Three motor shafts in a robot each carry a keyed hub, a pinion or a pulley, and each hub needs something at the shaft's end to keep it on.

- Each shaft has an M8 thread in its end, for a class 12.9 screw fitted with medium thread locker.
- Each hub stands 0.5 past the end of its shaft.
- Hub bores are 28 once and 24 twice, with mouths chamfered 0.5. The smallest hub face is 38 across.
- Spur teeth and toothed belts give no steady thrust; the hub must only stay against the shaft's collar, at up to 4,500 rpm with constant reversing.
- One design should serve all three: 3,600 a year.

A plain washer under an M8 screw does it. The largest bore's mouth is 29 across and the smallest hub face 38, so an outside of 36 bears on all three hubs and never stands past one. With edges broken by 0.5, a flat ring from 29 to 35 is left to press on the 28 bore's hub.

The hole is 9, the normal clearance for M8. At 4 thick the washer bridges the gap over the shaft's end, so the screw clamps the hub and not the shaft, provided that it is tightened to 10 N m and no more. That pulls with about 10 / (0.2 × 0.008) = 6,250 N. Between the head's rim, 13 across, and the bore's mouth, 29 across, it bends the washer with 6,250 × (14.5 - 6.5) / π = 15,900 N mm. Cut across its hole, the washer has a section modulus of (36 - 9) × 4² / 6 = 72 mm³, so the mean bending stress is 220 MPa, where cold-drawn free-cutting steel yields at about 375. At its full torque, some 40 N m, the screw would pull with over 25 kN, dish the washer and press it on the shaft's end. The drawing must therefore give the 10 N m; with no steady thrust on the hub, that is enough.

It is turned from free-cutting bar, parted off and faced, which keeps both sides flat and parallel. At 3,600 a year a stamping tool would bring little, and a punched washer this thick would still need facing.

The model, in CadQuery:

```python
"""End washer."""

import cadquery as cq

CLEARANCE = {3: 3.4, 4: 4.5, 5: 5.5, 6: 6.6, 8: 9, 10: 11, 12: 13.5, 16: 17.5, 20: 22}

END_SCREW = 8  # in each motor shaft
WASHER_T = 4

washer = (
    cq.Workplane("XY")
    .circle(36 / 2)
    .circle(CLEARANCE[END_SCREW] / 2)
    .extrude(WASHER_T)
    .edges("%CIRCLE")
    .chamfer(0.5)
)

result = washer
```
